Three spacers hold an instrument's 6 mm optical plate 90 mm above its 1.5 mm sheet chassis; plate and chassis both have 5.5 mm holes, in line, for each of them. Together they carry at most 9.4 kg, and if the instrument is laid on its side, each takes 9.4 x 9.81 / 3 = 31 N across its end. The plate is lifted off for service from above, while the chassis is reached from below only before it goes into its tub; 3,000 pieces a year.

The length matters most here, so I saw hexagon bar a little too long, face both ends square in a lathe to bring it to 90 mm, and tap them. Aluminium is strong enough: taken as fixed at one end only, the pillar sees 31 x 90 / 282 mm³ = 10 MPa beside its thread.

The bar is 14 mm across its flats. That gives the end face a 7 mm lever against tipping, so the same 2.8 N m asks 2,800 / 7 = 400 N of the screw, which a tightened M5 holds easily. The flats also let a spanner hold the pillar while a screw is turned.

Both ends have M5 threads 13 mm deep. An M5 x 12 through the chassis reaches 10.5 mm into one, and an M5 x 16 through the plate reaches 10 mm into the other. That is twice the screw's diameter, which suits aluminium that is undone for service, and neither screw touches the bottom. With both ends alike, the pillar can't be fitted the wrong way up.

The part in build123d (millimetres):

```python
"""Pillar."""

from math import radians, tan
from build123d import *

BENCH_Z, BENCH_T = 145, 6
UNDER = BENCH_Z - BENCH_T
CHASSIS_Z = 49
PILLAR_AF = 14
PITCH = {2: 0.4, 2.5: 0.45, 3: 0.5, 4: 0.7, 5: 0.8, 8: 1.25}
CENTRE = [(0, 0)]
CUT = Mode.SUBTRACT


def boss(d, z0, z1, at=CENTRE, on=Plane.XY, taper=0, mode=Mode.ADD):
    """Circles of d at z0, drawn to z1."""
    length, feet = abs(z1 - z0), [Plane(on.from_local_coords((x, y, z0)), on.x_dir, on.z_dir * (z1 - z0)) for x, y in at]
    add([Solid.make_cone(d / 2, d / 2 - length * tan(radians(taper)), length, foot) if taper else Solid.make_cylinder(d / 2, length, foot) for foot in feet], mode=mode)


def hole(d, z0, z1, at=CENTRE, on=Plane.XY, taper=0):
    boss(d, z0, z1, at, on, taper, CUT)


def tapped(d, z0, z1, at=CENTRE, on=Plane.XY):
    """Blind threads from z0 to z1, drilled three pitches deeper."""
    hole(d, z0, z1, at, on)
    hole(d - PITCH[d], z0, z1 + 3 * PITCH[d] * (1 if z1 > z0 else -1), at, on)


def hexagon(across, z0, z1, mode=Mode.ADD, on=Plane.XY):
    with BuildSketch(on.offset(z0)) as s:
        RegularPolygon(across / 2, 6, major_radius=False)
    extrude(s.sketch, z1 - z0, mode=mode)


length = UNDER - CHASSIS_Z
with BuildPart() as p:
    hexagon(PILLAR_AF, 0, length)
    tapped(5, 0, 13)
    tapped(5, length, length - 13)

result = p.part
```
